A sander's belt arm swings from upright to level about its drive axis, and has to lock at any angle. This fixed piece carries and grips it. Datum: the drive axis and the piece's mid-plane.

- The arm has a hollow spigot, 69.95 mm across, with 24.2 mm between a shoulder and a retaining ring.
- The deck is 75 mm below the axis. M8 threads in it lie 88 mm to each side of the axis and 19 mm to each side of the mid-plane.
- The motor's end is 36 mm from the mid-plane.
- An 8 mm pin in the arm's shoulder stands 5 mm proud, 45 mm from the axis. It sweeps from 45 degrees on one side of straight down to 45 degrees on the other; its travel must end there.
- Locked, it holds 80 N m. Released, the arm turns by hand. One hex key may be used.
- 1,500 a year, in wood dust.

Holding 80 N m at any angle with one screw suggests a split ring that squeezes the whole spigot. I make it in cast iron, sand cast, painted, with sole, faces, bore and slit milled.

The ring is 24 mm wide, bored 70 mm, and 108 mm across outside. A 4 mm slit at the top parts two lugs, and an M8 screw crosses them 52 mm above the axis, high enough that its seats don't cut into the ring. At 12 N m the screw pulls about 7,500 N. If the ring closes about its lower side, 44 mm below the axis, the grip is 2 x 0.15 x 7,500 x 96 / 44 x 0.035 = 172 N m, less what springing the ring takes. The web stiffens that side, so this is to be tested.

A 90 degree track, 8.3 mm wide and 6 mm deep, takes the pin and stops it at both ends. A web runs down to a wide foot with four 9 mm holes.

The model, in FreeCAD:

```python
"""Pivot clamp."""

import math

import FreeCAD as App
import Part
from FreeCAD import Vector

STOCK = 2
AXIS_H = 75
CLAMP_W = 24
CLAMP_R = 54
CLAMP_BORE = 70
CLAMP_SLIT = 4
CLAMP_LUG, CLAMP_SCREW_Y, CLAMP_FOOT, CLAMP_BOLTS = 35, 52, 12, (176, 38)
STOP_R = 45
STOP_TRACK = 8.3
STOP_DEPTH = 6
SWING = 90

CLAMP_PAD = (76, 8)  # the flats of the machined bolt pads begin so far to each side of the axis and of the mid-plane

sole = -AXIS_H + CLAMP_FOOT

X, Y, Z = Vector(1, 0, 0), Vector(0, 1, 0), Vector(0, 0, 1)


def polygon(points):
    return Part.Face(Part.makePolygon(points + points[:1]))


def both_sides(half):
    return half.fuse(half.mirror(Vector(0, 0, 0), Z)).removeSplitter()


def rounded(length, width, radius, height, taper):
    """Block with rounded corners, drafted to both sides of the mid-plane."""
    draft = height * math.tan(math.radians(taper))
    x, y = length / 2, width / 2
    cx, cy = x - radius, y - radius
    along = polygon([
        Vector(-x, -cy, 0), Vector(x, -cy, 0),
        Vector(x - draft, -cy, height), Vector(-x + draft, -cy, height),
    ]).extrude(Y * (2 * cy))
    across = polygon([
        Vector(-cx, -y, 0), Vector(-cx, y, 0),
        Vector(-cx, y - draft, height), Vector(-cx, -y + draft, height),
    ]).extrude(X * (2 * cx))
    corners = []
    for sx, sy, angle in ((1, 1, 0), (-1, 1, 90), (-1, -1, 180), (1, -1, 270)):
        corner = Part.makeCone(radius, radius - draft, height, Vector(0, 0, 0), Z, 90)
        corner = corner.rotated(Vector(0, 0, 0), Z, angle)
        corners.append(corner.translated(Vector(sx * cx, sy * cy, 0)))
    return both_sides(along.multiFuse([across] + corners).removeSplitter())


def trapezoid(top, bottom, height, taper):
    """Symmetric plate between two (half width, y) levels, drafted to both sides of the mid-plane."""
    draft = height * math.tan(math.radians(taper))
    slope = (bottom[0] - top[0]) / (top[1] - bottom[1])

    def section(inset, z):
        y1, y2 = top[1] - inset, bottom[1] + inset
        x1, x2 = [
            top[0] + (top[1] - y) * slope - inset * math.hypot(1, slope) for y in (y1, y2)
        ]
        return [Vector(-x1, y1, z), Vector(-x2, y2, z), Vector(x2, y2, z), Vector(x1, y1, z)]

    lower, upper = section(0, 0), section(draft, height)
    faces = [polygon(lower), polygon(upper)]
    for i in range(4):
        j = (i + 1) % 4
        faces.append(polygon([lower[i], lower[j], upper[j], upper[i]]))
    return both_sides(Part.makeSolid(Part.makeShell(faces)))


def slot(length, width):
    x, r = (length - width) / 2, width / 2
    return Part.Face(Part.Wire([
        Part.LineSegment(Vector(-x, -r, 0), Vector(x, -r, 0)).toShape(),
        Part.Arc(Vector(x, -r, 0), Vector(x + r, 0, 0), Vector(x, r, 0)).toShape(),
        Part.LineSegment(Vector(x, r, 0), Vector(-x, r, 0)).toShape(),
        Part.Arc(Vector(-x, r, 0), Vector(-x - r, 0, 0), Vector(-x, -r, 0)).toShape(),
    ]))


def polar(radius, angle):
    a = math.radians(angle)
    return Vector(radius * math.cos(a), radius * math.sin(a), 0)


def clamp_casting():
    height = CLAMP_W / 2 + STOCK
    ring = both_sides(
        Part.makeCone(CLAMP_R, CLAMP_R - height * math.tan(math.radians(2)), height)
    )
    lugs = rounded(2 * CLAMP_LUG + 2 * STOCK, 40, 4, CLAMP_W / 2 - 1, 2)
    lugs = lugs.translated(Vector(0, CLAMP_SCREW_Y - 4, 0))  # the lugs reach so far round the ring that the screw's seats leave it whole
    web = trapezoid((48, 20), (94, sole - 4), 5, 2)
    foot = rounded(204, CLAMP_FOOT + 2 * STOCK, 3, 30, 1.5)
    foot = foot.translated(Vector(0, sole - CLAMP_FOOT / 2, 0))
    return ring.fuse(lugs).fuse(web).fuse(foot).removeSplitter()


clamp = clamp_casting().cut(Part.makeBox(220, 10, 80, Vector(-110, -AXIS_H - 10, -40)))
for s in (-1, 1):
    clamp = clamp.cut(
        Part.makeCylinder(CLAMP_R + 2, 5, Vector(0, 0, s * CLAMP_W / 2), Vector(0, 0, s))
    )
    for k in (-1, 1):
        pad = slot(42, 12).translated(
            Vector(k * (CLAMP_PAD[0] + 15), sole + 6, s * CLAMP_PAD[1])
        )
        clamp = clamp.cut(pad.extrude(Vector(0, 0, s * 30)))

clamp = clamp.cut(Part.makeCylinder(CLAMP_BORE / 2, 2 * CLAMP_W, Vector(0, 0, -CLAMP_W)))
clamp = clamp.cut(
    Part.makeBox(CLAMP_SLIT, CLAMP_R, 2 * CLAMP_W, Vector(-CLAMP_SLIT / 2, CLAMP_R / 2, -CLAMP_W))
)
# seats for the clamp screw
for s in (-1, 1):
    seat = slot(38, 10).rotated(Vector(0, 0, 0), Z, 90)
    seat = seat.translated(Vector(s * (CLAMP_LUG + 5), CLAMP_SCREW_Y + 6, -CLAMP_W))
    clamp = clamp.cut(seat.extrude(Vector(0, 0, 2 * CLAMP_W)))

# the track of the stop pin
inner, outer = STOP_R - STOP_TRACK / 2, STOP_R + STOP_TRACK / 2
first, last = -90 - SWING / 2, -90 + SWING / 2
first_end = polar(STOP_R, first) + polar(STOP_TRACK / 2, first - 90)
last_end = polar(STOP_R, last) + polar(STOP_TRACK / 2, last + 90)
track = Part.Face(Part.Wire([
    Part.Arc(polar(outer, first), polar(outer, -90), polar(outer, last)).toShape(),
    Part.Arc(polar(outer, last), last_end, polar(inner, last)).toShape(),
    Part.Arc(polar(inner, last), polar(inner, -90), polar(inner, first)).toShape(),
    Part.Arc(polar(inner, first), first_end, polar(outer, first)).toShape(),
]))
track = track.translated(Vector(0, 0, CLAMP_W / 2)).extrude(Vector(0, 0, -STOP_DEPTH))
clamp = clamp.cut(track)

for x in (-CLAMP_BOLTS[0] / 2, CLAMP_BOLTS[0] / 2):
    for z in (-CLAMP_BOLTS[1] / 2, CLAMP_BOLTS[1] / 2):
        clamp = clamp.cut(
            Part.makeCylinder(9 / 2, 2 * CLAMP_FOOT, Vector(x, sole - CLAMP_FOOT, z), Y)
        )
screw = Vector(0, CLAMP_SCREW_Y, 0)
clamp = clamp.cut(Part.makeCylinder(9 / 2, 2 * CLAMP_LUG, screw, -X))
clamp = clamp.cut(Part.makeCylinder(8 / 2, 2 * CLAMP_LUG, screw, X))

result = clamp.removeSplitter()
Part.show(result)
```
